This is the pressure tube of a small air cylinder. Take the bore's axis and the mid-length as datum, with +y up.

- Length 18 mm between two flat caps, each 29 x 29 mm. Stay inside their outline.
- Bore 16 mm H9. Sliding seals, 16.5 mm across when free, enter from the ends. Each cap has a 15.94 mm spigot, 2.5 mm long.
- Cap screws M7 x 1, hollow and tightened to 4 N m, reach 10 mm in: at (-9, 9) and (9, -9) from the rear, at (9, 9) and (-9, -9) from the front. M3 screws pass through all four places.
- Switch slots on both sides and the bottom line up with the caps': floor 9.4 mm from the axis, 6.4 mm wide to 12.5 mm, mouth 5.3 mm.
- The top takes a flat label, 11 x 15 mm.

Loads are 10 bar and 1,300 N pulling on a cap, repeated. A magnet inside must reach the switches. We need 20,000 a year.

The section is constant and has three undercut slots, so I extrude it in 6063-T6 and anodise it. No die holds H9, so the bore is extruded under size and fine bored to Ra 0.4 before anodising, with room left for the film. Aluminium also lets the magnet's field through. The outline is 28.2 x 28.5 mm, which keeps it 0.4 mm inside the caps at the sides and 0.25 mm at top and bottom.

The thinnest wall under pressure is 1.2 mm, beside the M7 threads: 12.7 - 8 - 3.5. At 10 bar it sees about 1 x 8 / 1.2 = 7 MPa.

Four 6 mm channels run the full length. Each is tapped M7 from one end only, 12 mm deep for 10 mm of screw, because two such threads would not fit in 18 mm. Tightened to 4 N m, each screw pulls with about 4 / (0.2 x 0.007) = 2,900 N. A cap's two screws share 1,300 N, 650 N each, so the cap stays clamped. Even with both added, a thread holds about 3,500 N on some 140 mm2 in shear: 25 MPa, where 6063-T6 shears at about 150 MPa.

A 9 x 3.2 mm chamber under the top face evens out the walls there, leaving about 1.5 mm on either side. Both mouths of the bore open to 16.6 mm, so the 16.5 mm lips enter without being cut.

The model, in CadQuery:

```python
"""Barrel. Bore along z, the rear end at +z."""

from math import asin, cos, radians, sin, sqrt, tan
import cadquery as cq

BORE = 16
STROKE = 5
BODY_LENGTH = 35 + STROKE
CAP_SIZE = 29
CAP_THICK = 11
BARREL_LENGTH = BODY_LENGTH - 2 * CAP_THICK
BARREL_WIDTH = 28.2
BARREL_HEIGHT = 28.5
CROWN_START = 9
CROWN_R = 12
CORNER_R = 0.6
EDGE_BREAK = 0.2
SLOT_ANGLES = (0, 180, 270)
SLOT_FLOOR = 9.4
SLOT_WIDTH = 6.4
SLOT_MOUTH = 5.3
SLOT_SHOULDER = 12.5
SLOT_LIP = 13.2
SLOT_R = 0.4
PATTERN = 18
SCREW_CORNERS = [(-PATTERN / 2, PATTERN / 2), (PATTERN / 2, -PATTERN / 2)]
OPEN_CORNERS = [(-x, y) for x, y in SCREW_CORNERS]
LEAD_ANGLE = 30  # of the cones at the bore's mouths, which the seals slide over
LEAD_SLOPE = tan(radians(LEAD_ANGLE))
SCREW_THREAD = 7  # M7 x 1, for the cap screws
SCREW_PITCH = 1
BORE_LEAD = 0.5  # its mouth is wider than the free lips
BARREL_TAP_DEPTH = 12
CHANNEL_D = SCREW_THREAD - SCREW_PITCH  # screw channels
CHAMBER_SIZE = (9, 3.2)  # evens the walls under the top face
CHAMBER_AT = 11.1


def outline(width, height, length):
    """An extrusion with its three switch slots; +y is the top."""
    x, y = width / 2, height / 2
    rise = y - CROWN_START
    top = x - CROWN_R + sqrt(CROWN_R**2 - rise**2)
    half = asin(rise / CROWN_R) / 2
    mid_x = x - CROWN_R + CROWN_R * cos(half)
    mid_y = CROWN_START + CROWN_R * sin(half)
    body = (
        cq.Workplane("XY")
        .moveTo(-top, y)
        .lineTo(top, y)
        .threePointArc((mid_x, mid_y), (x, CROWN_START))
        .lineTo(x, -CROWN_START)
        .threePointArc((mid_x, -mid_y), (top, -y))
        .lineTo(-top, -y)
        .threePointArc((-mid_x, -mid_y), (-x, -CROWN_START))
        .lineTo(-x, CROWN_START)
        .threePointArc((-mid_x, mid_y), (-top, y))
        .close()
        .extrude(length / 2, both=True)
        .edges("|Z")
        .edges(">Y or <Y")
        .fillet(CORNER_R)
    )
    side = [(SLOT_FLOOR, SLOT_WIDTH / 2), (SLOT_SHOULDER, SLOT_WIDTH / 2), (SLOT_LIP, SLOT_MOUTH / 2), (CAP_SIZE, SLOT_MOUTH / 2)]
    slot = (
        cq.Workplane("XY")
        .polyline(side[::-1] + [(px, -py) for px, py in side])
        .close()
        .extrude(length / 2, both=True)
    )
    for angle in SLOT_ANGLES:
        body = body.cut(slot.rotate((0, 0, 0), (0, 0, 1), angle))
    return (
        body.edges("|Z")
        .filter(lambda e: 1 < min(abs(e.Center().x), abs(e.Center().y)) < SLOT_WIDTH)
        .fillet(SLOT_R)
    )


def barrel_extrusion(bore, channel, length):
    """The barrel's extrusion: bore, four screw channels and a chamber."""
    hollows = (
        cq.Workplane("XY")
        .circle(bore / 2)
        .pushPoints(SCREW_CORNERS + OPEN_CORNERS)
        .circle(channel / 2)
        .pushPoints([(0, CHAMBER_AT)])
        .slot2D(*CHAMBER_SIZE)
        .extrude(length / 2, both=True)
    )
    return outline(BARREL_WIDTH, BARREL_HEIGHT, length).cut(hollows)


barrel = barrel_extrusion(BORE, CHANNEL_D, BARREL_LENGTH)
for end in (1, -1):
    plane = cq.Plane((0, 0, end * BARREL_LENGTH / 2), (end, 0, 0), (0, 0, end))
    lead = cq.Solid.makeCone(
        BORE / 2 + BORE_LEAD * LEAD_SLOPE, BORE / 2, BORE_LEAD, plane.origin, cq.Vector(0, 0, -end)
    )
    barrel = (
        barrel.cut(cq.Workplane(obj=lead))
        .copyWorkplane(cq.Workplane(plane))
        .pushPoints(SCREW_CORNERS)
        .cskHole(SCREW_THREAD, SCREW_THREAD + 2 * EDGE_BREAK, 90, BARREL_TAP_DEPTH)
    )

result = barrel
```
